One arm of an outdoor turntable has a pocket full of circuit boards, open to the outside. It needs a cover.

- Arm's outer face: 166 mm wide, a half circle of 83 mm radius round the tilt axis at the top, straight sides down to 222 mm below the axis. The cover's edge follows it, but ends 210 mm below the axis.
- The pocket leaves a border 10 mm wide inside that edge, with inner corners of 11 mm radius.
- Thirteen M3 threads, 5.5 mm deep, lie 4 mm inside the edge: five round the top, 45° apart, the outer two level with the axis; three down each side below these, 68.7 mm apart; two along the bottom, 52.7 mm apart about the middle.
- Cables over the boards stand up to 18 mm out of the face.
- Protection IP54. The unit is carried by hand and gets knocked.
- Weight counts.
- The cover comes off for service.
- 50 a year are needed.

The 10 mm border has to hold both screws and a seal, so the rim needs accurate machining whatever the cover is made of. At 50 a year it is milled whole from 6061 plate: hollowed first, then the outside and rim. It is painted.

The rim is 8 mm wide and 3.5 mm thick, enough to sink the M3 heads. Inside it the cover rises to 21 mm with 2.5 mm walls, which leaves 0.5 mm over the highest cables.

A groove for O-ring cord, 2 mm wide and 1.15 mm deep, runs 7.75 mm from the edge. That is inside the screws, so their holes need no seals, and still on the border. Between groove and hollow the wall is 1.75 mm. To keep it so round the lower corners, the hollow's corners have a radius of 10.5 mm, which follows the groove. A square corner there would cut into it.

CAD program (CadQuery, mm):

```python
"""Long cover. The origin is on the tilt axis, y points up; the arm's outer face, which the cover lies on, is at z = 30."""

import math
import cadquery as cq

CLEAR = {2.5: 2.9, 3: 3.4, 4: 4.5, 5: 5.5}
SINK = 2.24  # ISO 10642 head, in diameters
GROOVE_W = 2
GROOVE_DEEP = 1.15
ARM_IN, ARM_OUT, HEAD_R = 147, 177, 83
ARM_T = ARM_OUT - ARM_IN
SIDE_WALL = 10
COVER_LOW, COVER_RIM, COVER_RIM_T, COVER_OUT, COVER_WALL, COVER_R, COVER_EDGE = -210, 8, 3.5, 21, 2.5, 5, 1
COVER_SEAL = 7.75  # from the cover's edge to the middle of its O-ring, inside the screws
POCKET_R = 11
COVER_ROOM_R = POCKET_R + SIDE_WALL - COVER_RIM - COVER_WALL  # the corners of the cover's room follow its O-ring groove


def polar(r, angle):
    return r * math.cos(math.radians(angle)), r * math.sin(math.radians(angle))


COVER_SCREW_R, COVER_SCREW_LOW = HEAD_R - COVER_RIM / 2, COVER_LOW + COVER_RIM / 2
COVER_LOW_SCREWS = [(s * COVER_SCREW_R / 3, COVER_SCREW_LOW) for s in (-1, 1)]
COVER_SCREWS = ([polar(COVER_SCREW_R, 45 * k) for k in range(5)]
                + [(-COVER_SCREW_R, COVER_SCREW_LOW * k / 3) for k in (1, 2, 3)]
                + COVER_LOW_SCREWS
                + [(COVER_SCREW_R, COVER_SCREW_LOW * k / 3) for k in (3, 2, 1)])


def arch(inset, r):
    """The left arm's cover outline, drawn in by inset, on the arm's outer face."""
    half, low = HEAD_R - inset, COVER_LOW + inset
    return (
        cq.Workplane("XY", origin=(0, 0, ARM_T))
        .moveTo(-half, 0)
        .lineTo(-half, low + r)
        .tangentArcPoint((-half + r, low), relative=False)
        .lineTo(half - r, low)
        .tangentArcPoint((half, low + r), relative=False)
        .lineTo(half, 0)
        .threePointArc((0, half), (-half, 0))
        .close()
    )


def cover_seal(out=0):
    """The line of the long cover's O-ring, moved outward by out."""
    return arch(COVER_SEAL - out, POCKET_R + SIDE_WALL - COVER_SEAL + out)


groove = (
    cover_seal(GROOVE_W / 2).extrude(GROOVE_DEEP)
    .cut(cover_seal(-GROOVE_W / 2).extrude(GROOVE_DEEP))
)

cover = (
    arch(COVER_RIM, COVER_R).extrude(COVER_OUT)
    .faces(">Z").edges().chamfer(COVER_EDGE)
    .union(arch(0, COVER_RIM / 2).extrude(COVER_RIM_T))
    .cut(arch(COVER_RIM + COVER_WALL, COVER_ROOM_R).extrude(COVER_OUT - COVER_WALL))
    .cut(groove)
    .copyWorkplane(cq.Workplane("XY", origin=(0, 0, ARM_T + COVER_RIM_T)))
    .pushPoints(COVER_SCREWS)
    .cskHole(CLEAR[3], SINK * 3, 90, depth=COVER_RIM_T)
)

result = cover
```
